A roughness pick-up rests on the surface it measures through one small sliding foot, with the stylus poking through beside the point of contact. Datum: stylus tip on the work; x forward, z up, mm.

- Seat: a pocket in a steel toe, 2.75 wide, roof at z 1.0, front wall at x 2.12 with R0.6 corners, open to the rear. The toe ends at x −2.0 and its underside is at z 0.7.
- Stylus: Ø0.5, upright, needing 0.35 free all round.
- Contact with the work: ahead of the stylus by no more than 1.5.
- Sliding along x between peaks 0.8 apart, it may sink by 2.5 µm at most.
- Up to 0.4 N on finished steel, without marking it; 17.5 mm strokes, thousands of them.
- Dry or slightly oily surfaces. 3,000 a year.

Thousands of strokes over ground steel would wear a flat on a metal foot, so I use sapphire, ground and polished.

Sinking between peaks is L² / 8R. For 0.8 mm and 2.5 µm the radius along the stroke must be at least 32 mm; I take 40 mm, which gives 2 µm. Across the stroke the surface is crowned to 4 mm, so a slight tilt doesn't bring a side edge down. On steel this acts like a ball of about 10.4 mm radius, and 0.4 N gives some 250 MPa, too little to dent it.

The block is 4.1 × 2.7 mm and 1 mm thick at the crest, with R0.6 corners to suit the pocket. The crest lies 1.4 mm ahead of the stylus, which passes through a 1.2 mm hole; 0.8 mm of sapphire remains between crest and hole. The edges of the sliding face, the hole's included, are rounded to 0.25 mm so that they don't scrape.

The part in CadQuery (millimetres):

```python
"""Skid. Here x runs to the rear, and the stylus tip is at x = -25, z = 0."""

import cadquery as cq


def mid(span):
    return (span[0] + span[1]) / 2


TOE_X = (-27.5, -23)
SKID_SEAT = (TOE_X[0] + 0.4, TOE_X[1])
SKID_W = 2.7
SKID_CORNER = 0.6
SKID_X, SKID_R, SKID_CROWN, SKID_T, SKID_EDGE = -26.4, 40, 4, 1, 0.25  # its crest lies ahead of the stylus
STYLUS_X = -25
STYLUS_D = 0.5
ARM_PLAY = 0.35


crown = (
    cq.Workplane(obj=cq.Solid.makeTorus(SKID_R - SKID_CROWN, SKID_CROWN))
    .rotate((0, 0, 0), (1, 0, 0), 90)
    .translate((SKID_X, 0, SKID_R))
)
pad = (
    cq.Workplane("XY", origin=(mid(SKID_SEAT), 0, -1))
    .rect(SKID_SEAT[1] - SKID_SEAT[0], SKID_W)
    .extrude(SKID_T + 1)
    .edges("|Z")
    .fillet(SKID_CORNER)
)
stylus_hole = (
    cq.Workplane("XY", origin=(STYLUS_X, 0, -1))
    .circle(STYLUS_D / 2 + ARM_PLAY)
    .extrude(SKID_T + 1)
)

skid = (
    crown
    .intersect(pad)
    .cut(stylus_hole)
    .faces("<Z")
    .edges()
    .fillet(SKID_EDGE)
)

result = skid
```
